A brake disc for a road bicycle, front and rear alike: 40,000 a year.

- Two pads grip it from 66 mm radius outward. Released, they stand 2.4 mm apart, and each should clear the disc by 0.2 to 0.4 mm.
- The caliper's slot has room for a disc of 163 mm diameter.
- A carrier with four arms holds it, at 90 degrees, through 5 mm holes on a 100 mm circle.
- Torque: 206 Nm in a hard stop.
- It gets hot and wet, runs in grit and salt, and must brake at once in rain.

Bare steel that meets salt water has to be stainless, and pads with grit in them call for hardness. Stainless 420 offers both: it is hardened to 40 HRC.

The disc is blanked from 2 mm strip, quenched between plates and ground on both faces to 1.8 mm. Grinding removes the warp, and the pads then clear by 0.3 mm a side. At 160 mm across it has 1.5 mm of room in the caliper.

The track is about 14 mm wide. Twenty-four slanted slots, 4.5 mm wide, let water and dust escape from under the pads. Inside the track the metal is cut away in scallops down to four lugs, one for each arm. In a hard stop each 5 mm hole takes 206 / 0.05 / 4 = 1,030 N, or 114 MPa on its edge.

CAD program (FreeCAD, mm):

```python
"""Rotor."""

from math import cos, radians, sin, tan

import FreeCAD as App
import Part
from FreeCAD import Vector


def polar(r, angle):
    return r * cos(radians(angle)), r * sin(radians(angle))


ROTOR_R = 80
ROTOR_T = 1.8
RIVET_R = 50
RIVET_D = 5
ROTOR_ARMS = 4
TRACK_EDGE = [(44, -6, 4), (44, 6, 4), (51, 10, 8), (57, 21, 30), (65.5, 38, 30), (66, 57, 60), (66.5, 76, 20), (64, 88, 4), (56, 87, 4), (52, 81.5, 3)]  # its scalloped inner edge: circle, angle from a rivet, corner
ROTOR_SLOTS = [(72.5, -42, 9), (73, -29, 12.5), (73, -16, 12.5), (72.5, -3, 13.5), (71, 10, 16.5), (69.5, 24, 20)]  # circle, angle from a rivet, length

ORIGIN = Vector(0, 0, 0)
Z = Vector(0, 0, 1)
BOTTOM = -ROTOR_T / 2


def outline(points):
    """A closed wire through corners (x, y, radius)."""
    corners = [Vector(x, y, BOTTOM) for x, y, _ in points]
    arcs = []
    for i, (_, _, radius) in enumerate(points):
        corner = corners[i]
        back = (corners[i - 1] - corner).normalize()
        ahead = (corners[(i + 1) % len(corners)] - corner).normalize()
        half = back.getAngle(ahead) / 2
        reach = radius / tan(half)
        middle = corner + (back + ahead).normalize() * (radius / sin(half) - radius)
        arcs.append((corner + back * reach, middle, corner + ahead * reach))

    edges = []
    for i, (start, middle, end) in enumerate(arcs):
        edges.append(Part.Arc(start, middle, end).toShape())
        edges.append(Part.LineSegment(end, arcs[(i + 1) % len(arcs)][0]).toShape())
    return Part.Wire(edges)


def disc(radius):
    return Part.makeCylinder(radius, ROTOR_T, Vector(0, 0, BOTTOM))


def slot(length, width):
    """A round-ended slot along X, length overall."""
    x, y = (length - width) / 2, width / 2
    a, b = Vector(-x, -y, BOTTOM), Vector(x, -y, BOTTOM)
    c, d = Vector(x, y, BOTTOM), Vector(-x, y, BOTTOM)
    wire = Part.Wire([
        Part.LineSegment(a, b).toShape(),
        Part.Arc(b, Vector(length / 2, 0, BOTTOM), c).toShape(),
        Part.LineSegment(c, d).toShape(),
        Part.Arc(d, Vector(-length / 2, 0, BOTTOM), a).toShape(),
    ])
    return Part.Face(wire).extrude(Vector(0, 0, ROTOR_T))


def around(shape, r, angle):
    """One copy of the shape per arm, on a circle."""
    moved = shape.translated(Vector(r, 0, 0))
    return [moved.rotated(ORIGIN, Z, angle + 360 * k / ROTOR_ARMS) for k in range(ROTOR_ARMS)]


track = Part.Face(outline(
    [(*polar(r, a + 360 * k / ROTOR_ARMS), corner) for k in range(ROTOR_ARMS) for r, a, corner in TRACK_EDGE],
)).extrude(Vector(0, 0, ROTOR_T))
rivets = around(disc(RIVET_D / 2), RIVET_R, 0)

# turned so that the seam of the rim falls in a notch
result = disc(ROTOR_R).rotated(ORIGIN, Z, 39).cut(track).cut(rivets)

for r, angle, length in ROTOR_SLOTS:
    slots = around(slot(length, 4.5).rotated(ORIGIN, Z, 48), r, angle)
    result = result.cut(slots)

notches = around(disc(20), ROTOR_R + 18.5, 39)
result = result.cut(notches)

Part.show(result)
```
